Each finger of a tray gripper needs an arm that carries a long round fork well outside the finger itself. In the finger's plane, with x from the gripper's axis and heights from the tool face, the fingertip offers a tongue 28 mm wide between x = 42.5 and 49.5 and heights 128 and 161, through which two M4 x 12 countersunk screws come outward at 142.5 and 152.5; its top outer edge has a 2.5 mm chamfer, and at its foot a 3.5 mm fillet runs into a shoulder at height 128, which reaches out to x = 57; moving links fill the space below 128. The fork is 16 mm in diameter with an M6 thread in its end, its last 24 mm, turned down to 15.94 mm, are for holding, and its axis crosses x = 139 at height 167, leaning inward by 1.5°; a 100 N sideways knock may strike it 272 mm further out, and 100 brackets are needed a year.

The knock makes about 100 N × 292 mm = 29 Nm at the bracket's mid-height. A frame carries that well: two bars of 8 x 24 mm, 31 mm apart, share it as push and pull of 0.94 kN, or 5 MPa. The window between them, 69 x 23 mm, takes out some 100 g that the arm would otherwise lift.

The fastening is harder. The M4 screws find only a 5.5 mm post between tongue and window, and the worse one is pulled with about 1.6 kN. I choose 7075 for those short threads.

A step 7 mm deep fits over the tongue, with 0.5 mm to spare above it; the step's upright face and the shoulder at 128 locate the bracket. As drawn they don't quite meet: the bracket's 3 mm foot chamfer catches the tongue's fillet, and its 3.5 mm corner under the roof catches the tongue's chamfer, by 0.04 mm each. The foot chamfer must grow to 4 mm and the corner's radius shrink to 2.5 mm. The outer post has a 16 mm bore, 24 mm deep, with an M6 screw from below; 2.4 mm of wall remains at the thinnest side.

The outline is milled from a block. The fork's seat is then bored on an angle plate, which gives the 1.5° without bending anything. Tumbling and anodising finish it.

The part in FreeCAD (millimetres):

```python
"""Fork bracket, drawn in the finger's plane: x from the gripper's axis, y the height from the tool face, z = 0 the middle of its thickness."""

import math
import FreeCAD as App
import Part
from FreeCAD import Vector

CLEAR = {2: 2.4, 2.5: 2.9, 3: 3.4, 4: 4.5, 5: 5.5, 6: 6.6, 8: 9, 10: 11}
BRACKET_X, BRACKET_Z, BRACKET_T, BRACKET_BAR, WINDOW_X = (42.5, 152), (128, 167), 24, 8, (55, 124)
TANG, TANG_SCREWS = (7, 33), (14.5, 24.5)
FORK_D = 16
FORK_X = 139
FORK_SEAT = 24
FORK_TOE = 1.5


def corners(x, y):
    return [(x, y), (-x, y), (-x, -y), (x, -y)]


def outline(points):
    """A face from its corners. A third number rounds the corner, or chamfers it if it is negative."""
    runs = []
    for before, here, after in zip([points[-1], *points[:-1]], points, [*points[1:], points[0]]):
        p, size = Vector(here[0], here[1], 0), here[2] if len(here) > 2 else 0
        a = (Vector(before[0], before[1], 0) - p).normalize()
        b = (Vector(after[0], after[1], 0) - p).normalize()
        half = a.getAngle(b) / 2
        back = size / math.tan(half) if size > 0 else -size
        middle = [p + (a + b).normalize() * (size / math.sin(half) - size)] if size > 0 else []
        runs.append([p + a * back, *middle, p + b * back] if size else [p])
    edges = []
    for run, following in zip(runs, [*runs[1:], runs[0]]):
        if len(run) > 1:
            edges.append(Part.Arc(*run).toShape() if len(run) == 3 else Part.makeLine(*run))
        if (following[0] - run[-1]).Length > 1e-6:
            edges.append(Part.makeLine(run[-1], following[0]))
    return Part.Face(Part.Wire(edges))


def plate(face, t):
    """The face extruded to thickness t, with z = 0 in its middle."""
    return face.translated(Vector(0, 0, -t / 2)).extrude(Vector(0, 0, t))


def rod(d, z0, z1):
    """A cylinder on the fork's axis, its heights measured from the seat."""
    return Part.makeCylinder(d / 2, z1 - z0, FORK_SEAT_POINT + FORK_AXIS * z0, FORK_AXIS)


def rounded(w, h, r, x=0, y=0):
    return outline([(x + u, y + v, r) for u, v in corners(w / 2, h / 2)])


FORK_AXIS = Vector(-math.sin(math.radians(FORK_TOE)), math.cos(math.radians(FORK_TOE)), 0)
FORK_SEAT_POINT = Vector(FORK_X, BRACKET_Z[1], 0) - FORK_AXIS * FORK_SEAT

(x0, x1), (low, top), bar = BRACKET_X, BRACKET_Z, BRACKET_BAR
body = plate(outline([(x0 + TANG[0], low, -3), (x1, low), (x1, low + bar - 2), (x1 - 2, low + bar, 4), (x1 - 2, top - bar, 4), (x1, top - bar + 2), (x1, top), (x0, top),
                      (x0, low + TANG[1] + 0.5), (x0 + TANG[0], low + TANG[1] + 0.5, 3.5)]), BRACKET_T)
window = plate(rounded(WINDOW_X[1] - WINDOW_X[0], top - low - 2 * bar, 4, sum(WINDOW_X) / 2, (low + top) / 2), 2 * BRACKET_T)
body = body.cut(window)
for y in TANG_SCREWS:
    body = body.cut(Part.makeCylinder(4 / 2, WINDOW_X[0] - x0 + 1, Vector(x0, low + y, 0), Vector(1, 0, 0)))
body = body.cut(rod(FORK_D, 0, FORK_SEAT + 1))
body = body.cut(rod(CLEAR[6], -8, 0))
body = body.cut(rod(11, -FORK_SEAT, -8))

result = body.removeSplitter()
Part.show(result)
```
